- Two plates enclose three gears and carry the legs on one side of a walking toy. Each product has two such pairs: 80,000 plates a year.
- Datum: middle gear's axis, on the pair's middle plane; x lengthwise, y up, z outward.
- Gears: 5 mm thick. Journals of 6.8 mm at x = 0 and 15.8 mm at x = ±18.
- Upper rockers pivot at (±15.5, 16), in 4.0 mm eyes with 6 × 2 mm keyways, at z = 6.1 to 8.4. They swing 29 to 63° above the outward direction.
- Lower rockers turn on pins with 3.5 mm shanks at (±34, -10), with their inner face at z = 8.5. Up to 85 N sideways in a jam.
- Tray prongs: 4 mm, at (±8, 13.5), reaching in to z = 5.5.
- A tie with 2.5 mm rods enters from below at (±8.5, -13.3).
- A timing pin of 1.3 mm passes at (0, 5.1).
- Links sweep beyond z = 6.1. The gears should be seen.

The plate is bearing, gear case and leg frame in one, so position accuracy and a single mould matter most.

- **One shape:** each plate has a peg where its turned-round partner has a socket. Two alike press together, and bosses hold them 5.4 mm apart round the 5 mm gears.
- **Bearings:** 16 and 7 mm windows, 3 mm long, take the gear journals directly.
- **Section:** a 1.6 mm web with a 3 mm rim, rings and ribs. This is stiff without thick places that sink.
- **Upper pivots:** moulded posts with two ears. The ears lie at 105°, at least 41° from the rocker's swing, so the rocker cannot come off while walking.
- **Lower pivots:** 8 mm bosses rise to z = 8.35. They support each pin close to its rocker and so shorten the lever of the 85 N.
- **Tie:** each notch has a 1 mm springy lip that the rod bends 0.4 mm.
- **Material:** see-through blue ABS, injection moulded. Windows under the ears let core blades form them.

The model, in CadQuery:

```python
"""Side plate. Two alike make a module: each has a peg where the other has a socket."""

import math
import cadquery as cq

DRAFT, BORE_DRAFT = 1, 0.6
PLAY, END_PLAY = 0.2, 0.15  # running fits of the legs: on the diameter, and endways
SLIP = 0.1
CRUSH, CRUSH_RIB_R, CRUSH_L, CRUSH_RIBS = 0.1, 0.3, 3, 3  # a press seat grips by ribs that the peg flattens
LEAD_IN = 0.3
LOWER_PIVOT = (34, -10)
UPPER_PIVOT = (15.5, 16)
SIDE_M = 1
CRANK_TEETH = 20
MIDDLE_TEETH = 16
CRANK_OUT = SIDE_M * (CRANK_TEETH + MIDDLE_TEETH) / 2
GEAR_W = 5
PLATE_IN, PLATE_T, PLATE_WEB, PLATE_RIB = GEAR_W / 2 + PLAY, 3, 1.6, 2
PLATE_OUT, PLATE_MID = PLATE_IN + PLATE_T, PLATE_IN + PLATE_T / 2
PLATE_BOTTOM, PLATE_CORNER_R = -15.5, 5
PLATE_FLANK, PLATE_HORN, PLATE_SADDLE, PLATE_HEEL = (31.5, 7.5), (16.5, 22.5), 18.5, 12
RIB_ANGLES = (-125, -32, 32, 110)
WINDOW_D, HUB_HOLE_D = 16, 7
BOSS_D, PIVOT_BOSS_D = 7, 8
PEG_D, PEG_L, PEG_CORE_D, SEAT_L = 4, 3, 1.8, 4.6
PRONG_AT, PRONG_D, PRONG_BOSS_TOP = (8, 13.5), 4, 10
BRACE_AT, BRACE_D, BRACE_THROAT = (8.5, -13.3), 2.6, 2.1
LIP_T, LIP_SLOT, LIP_ROOT, LIP_LAND = 1, 1, -6.5, (-14.5, -14.2)  # the springy lip beside each brace notch
INDEX_R, INDEX_D, INDEX_BOSS_D = 5.1, 1.4, 3.6  # a timing pin passes both plates and the middle gear
LINK_LEVEL = 6.1
HUB_T = 2.3
LEG_LEVEL = 10.3
LEG_HUB_T = 3.6
STUD_ROOT_D = 3.85  # drafted to a running fit in the eye
EAR_R, EAR_W, EAR_T = 2.8, 1.6, 1.5
KEYWAY_R, KEYWAY_W = 3, 2
POST_EARS = 105
PIN_HOLE_D = 3.5
PIN_SEAT_L = 5.2
PIN_RIB_L = 4.6
PIN_BORE = PIN_HOLE_D - 0.04  # the wall holds a pin to 140 N at 16 MPa of hoop stress; in a loose moulding the ribs still hold 65 N


def toward(start, length, angle):
    return (start[0] + length * math.cos(math.radians(angle)), start[1] + length * math.sin(math.radians(angle)))


def slope(angle):
    return math.tan(math.radians(angle))


def flip(part):
    """Turn a part upside down, about the x axis."""
    return part.rotate((0, 0, 0), (1, 0, 0), 180)


def boss(d, height):
    """A drafted round boss on z = 0."""
    return cq.Workplane().circle(d / 2).extrude(height, taper=DRAFT)


def peg(d, length, taper=0):
    """A peg on z = 0, with a lead-in; straight if it grips."""
    end_r = d / 2 - length * slope(taper)
    return (
        cq.Workplane("XZ")
        .polyline([(0, 0), (d / 2, 0), (end_r, length - LEAD_IN), (end_r - LEAD_IN, length), (0, length)])
        .close()
        .revolve(360, (0, 0, 0), (0, 1, 0))
    )


def seat(d, depth, taper=0):
    """The room of a hole from z = 0 down, with a lead-in; it has its size at the bottom."""
    mouth_r = d / 2 + depth * slope(taper)
    return (
        cq.Workplane("XZ")
        .polyline([(0, 0), (0, -depth), (d / 2, -depth), (mouth_r, -LEAD_IN), (mouth_r + LEAD_IN, 0)])
        .close()
        .revolve(360, (0, 0, 0), (0, 1, 0))
    )


def crush_ribs(d, depth, length=CRUSH_L):
    """Ribs that rise from the bottom of a seat, and stand CRUSH into a peg of diameter d."""
    rib = (
        cq.Workplane("XZ")
        .polyline([(0, 0), (CRUSH_RIB_R, 0), (CRUSH_RIB_R, length - LEAD_IN), (CRUSH_RIB_R / 6, length), (0, length)])
        .close()
        .revolve(360, (0, 0, 0), (0, 1, 0))
        .val()
    )
    return (
        cq.Workplane(origin=(0, 0, -depth))
        .polarArray(d / 2 - CRUSH + CRUSH_RIB_R, 90, 360, CRUSH_RIBS)
        .eachpoint(lambda loc: rib.moved(loc), True)
    )


def press_seat(d, depth):
    """The room of a drafted, ribbed seat from z = 0 down, for a peg of diameter d."""
    return seat(d + SLIP, depth, BORE_DRAFT).cut(crush_ribs(d, depth))


def pin_seat(depth, length):
    """The room of a pivot pin's seat from z = 0 down. Its whole wall grips the pin and bears the side load; the ribs take up the mouldings' scatter."""
    return seat(PIN_BORE, depth).cut(crush_ribs(PIN_HOLE_D, depth, length))


def stud(grip):
    """A bayonet stud on z = 0, with its ears along x at the height grip."""
    level = cq.Workplane(origin=(0, 0, grip))
    ears = (
        level.circle(EAR_R).extrude(EAR_T - LEAD_IN)
        .intersect(cq.Workplane(origin=(0, 0, grip)).rect(2 * EAR_R + 1, EAR_W).extrude(EAR_T - LEAD_IN))
    )
    return peg(STUD_ROOT_D, grip + EAR_T + LEAD_IN, BORE_DRAFT).union(ears)


def ear_windows(grip):
    """The room under a stud's ears, through which the mould forms them."""
    return (
        cq.Workplane()
        .rect(2 * KEYWAY_R + PLAY, KEYWAY_W + PLAY)
        .extrude(grip, taper=2 * DRAFT)
        .cut(peg(STUD_ROOT_D, grip + EAR_T + LEAD_IN, BORE_DRAFT))
    )


LOWER_BOSS_TOP = LEG_LEVEL - LEG_HUB_T / 2 - END_PLAY
POST_GRIP = LINK_LEVEL + HUB_T + END_PLAY - PLATE_IN
LIP_OUT = BRACE_AT[0] - BRACE_D / 2


def both_ends(point):
    return [(-point[0], point[1]), point]


def plate_outline(inset=0):
    corner = (LOWER_PIVOT[0], PLATE_BOTTOM + PLATE_CORNER_R)
    heel = toward(corner, PLATE_CORNER_R, PLATE_HEEL)
    bend = toward(corner, PLATE_CORNER_R, (PLATE_HEEL - 90) / 2)
    rim = (
        cq.Workplane()
        .moveTo(-corner[0], PLATE_BOTTOM)
        .lineTo(corner[0], PLATE_BOTTOM)
        .threePointArc(bend, heel)
        .threePointArc(PLATE_FLANK, PLATE_HORN)
        .threePointArc((0, PLATE_SADDLE), both_ends(PLATE_HORN)[0])
        .threePointArc(both_ends(PLATE_FLANK)[0], both_ends(heel)[0])
        .threePointArc(both_ends(bend)[0], (-corner[0], PLATE_BOTTOM))
        .close()
    )
    outline = cq.Sketch().face(rim.val()).vertices(">Y").fillet(PLATE_RIB + 1).reset()
    if inset:
        outline = outline.wires().offset(-inset, mode="i").reset()
    return outline


def plate_pockets(depth):
    """What lies between a plate's rim, rings and ribs, from z = 0 up."""
    lip_l, lip_w = 4 * (LIP_ROOT - PLATE_BOTTOM), LIP_T + 2 * (LIP_SLOT + LIP_T)
    ribs = [
        cq.Location((way * CRANK_OUT, 0, 0), (0, 0, 1), 90 + way * (angle - 90)) * cq.Location((WINDOW_D / 2, 0, 0))
        for way in (-1, 1)
        for angle in RIB_ANGLES
    ]
    pockets = (
        plate_outline(PLATE_RIB)
        .push(both_ends((CRANK_OUT, 0)))
        .circle(WINDOW_D / 2 + PLATE_RIB, mode="s")
        .reset()
        .circle(HUB_HOLE_D / 2 + PLATE_RIB, mode="s")
        .rect(2 * CRANK_OUT, PLATE_RIB, mode="s")
        .push(both_ends(PRONG_AT) + both_ends(UPPER_PIVOT) + both_ends(LOWER_PIVOT))
        .circle(BOSS_D / 2 + PLATE_RIB, mode="s")
        .reset()
        .push([(0, INDEX_R)])
        .circle(INDEX_BOSS_D / 2, mode="s")
        .reset()
        .push(both_ends(BRACE_AT))
        .circle(BRACE_D / 2 + PLATE_RIB, mode="s")
        .reset()
        .push(both_ends((LIP_OUT - LIP_T / 2, LIP_ROOT - lip_l / 2)))
        .slot(lip_l - lip_w, lip_w, angle=90, mode="s")
        .reset()
        .push(ribs)
        .rect(WINDOW_D, PLATE_RIB, mode="s")
        .reset()
    )
    return (
        cq.Workplane()
        .placeSketch(pockets)
        .extrude(depth)
        .solids()
        .filter(lambda pocket: pocket.Volume() > 12 * depth)
    )


def plate_sockets():
    """The room of the seats for rocker pins and prongs, each cored on toward the peg or socket behind it."""
    lower, upper = both_ends(LOWER_PIVOT), both_ends(PRONG_AT)
    rooms = cq.Workplane()
    for points, top, d, room in ((lower[::-1], LOWER_BOSS_TOP, PIN_HOLE_D, pin_seat(PIN_SEAT_L, PIN_RIB_L)), (upper, PRONG_BOSS_TOP, PRONG_D, press_seat(PRONG_D, SEAT_L))):
        for point, floor in zip(points, (PLATE_WEB, PEG_L + LEAD_IN)):
            cored = room.union(flip(boss(d - 2 * LEAD_IN, top - floor)))
            rooms = rooms.union(cored.translate((*point, top)))
    return rooms


def brace_notches():
    """Each notch has a rigid wall and a barbed lip between two slots. The rod bends the lip 0.4 aside, with 1.7 N and a strain of 1%."""
    out, up = BRACE_AT
    wall, barb = out + BRACE_D / 2, out + BRACE_D / 2 - BRACE_THROAT
    notches = (
        cq.Workplane(origin=(0, 0, PLATE_IN))
        .pushPoints([BRACE_AT])
        .circle(BRACE_D / 2)
        .extrude(PLATE_T)
        .polyline([(LIP_OUT, up), (LIP_OUT, up - LEAD_IN), (barb, LIP_LAND[1]), (barb, LIP_LAND[0]), (LIP_OUT, PLATE_BOTTOM),
                   (wall + LEAD_IN, PLATE_BOTTOM), (wall, PLATE_BOTTOM + 2 * LEAD_IN), (wall, up)])
        .close()
        .extrude(PLATE_T)
    )
    for x, foot in ((LIP_OUT + LIP_SLOT / 2, up), (LIP_OUT - LIP_T - LIP_SLOT / 2, PLATE_BOTTOM - LIP_SLOT)):
        notches = notches.pushPoints([(x, (foot + LIP_ROOT) / 2)]).slot2D(LIP_ROOT - foot, LIP_SLOT, 90).extrude(PLATE_T)
    return notches.mirror("YZ", union=True)


lower, upper = both_ends(LOWER_PIVOT), both_ends(PRONG_AT)
plate = (
    cq.Workplane(origin=(0, 0, PLATE_MID))
    .placeSketch(plate_outline())
    .extrude(PLATE_T / 2, taper=DRAFT)
    .mirror("XY", (0, 0, PLATE_MID), union=True)
)

pocket_depth = (PLATE_T - PLATE_WEB) / 2
pockets = plate_pockets(pocket_depth)
for level in (PLATE_IN, PLATE_OUT - pocket_depth):
    plate = plate.cut(pockets.translate((0, 0, level)))

for points, d, top in ((lower, PIVOT_BOSS_D, LOWER_BOSS_TOP), (upper, BOSS_D, PRONG_BOSS_TOP), (both_ends(UPPER_PIVOT), BOSS_D, LINK_LEVEL - END_PLAY)):
    for p in points:
        plate = plate.union(boss(d, top - PLATE_OUT).translate((*p, PLATE_OUT)))
for p in lower + upper:
    plate = plate.union(flip(boss(BOSS_D, PLATE_IN)).translate((*p, PLATE_IN)))

for p in (lower[1], upper[0]):
    plate = plate.union(flip(peg(PEG_D, PEG_L)).translate((*p, 0)))
    plate = plate.cut(flip(seat(PEG_CORE_D, PEG_L + PLATE_MID, BORE_DRAFT)).translate((*p, -PEG_L)))
for p in (lower[0], upper[1]):
    plate = plate.cut(flip(press_seat(PEG_D, PEG_L + LEAD_IN)).translate((*p, 0)))
plate = plate.cut(plate_sockets())

plate = plate.cut(flip(seat(HUB_HOLE_D, PLATE_T)).translate((0, 0, PLATE_IN)))
for p in both_ends((CRANK_OUT, 0)):
    plate = plate.cut(flip(seat(WINDOW_D, PLATE_T)).translate((*p, PLATE_IN)))

plate = plate.cut(brace_notches())
plate = plate.cut(cq.Workplane(origin=(0, 0, PLATE_IN)).pushPoints([(0, INDEX_R)]).circle(INDEX_D / 2).extrude(PLATE_T))

for way in (-1, 1):
    post = (way * UPPER_PIVOT[0], UPPER_PIVOT[1], PLATE_IN)
    plate = plate.union(stud(POST_GRIP).rotate((0, 0, 0), (0, 0, 1), way * POST_EARS).translate(post))
    plate = plate.cut(ear_windows(POST_GRIP).rotate((0, 0, 0), (0, 0, 1), way * POST_EARS).translate(post))

result = plate
```
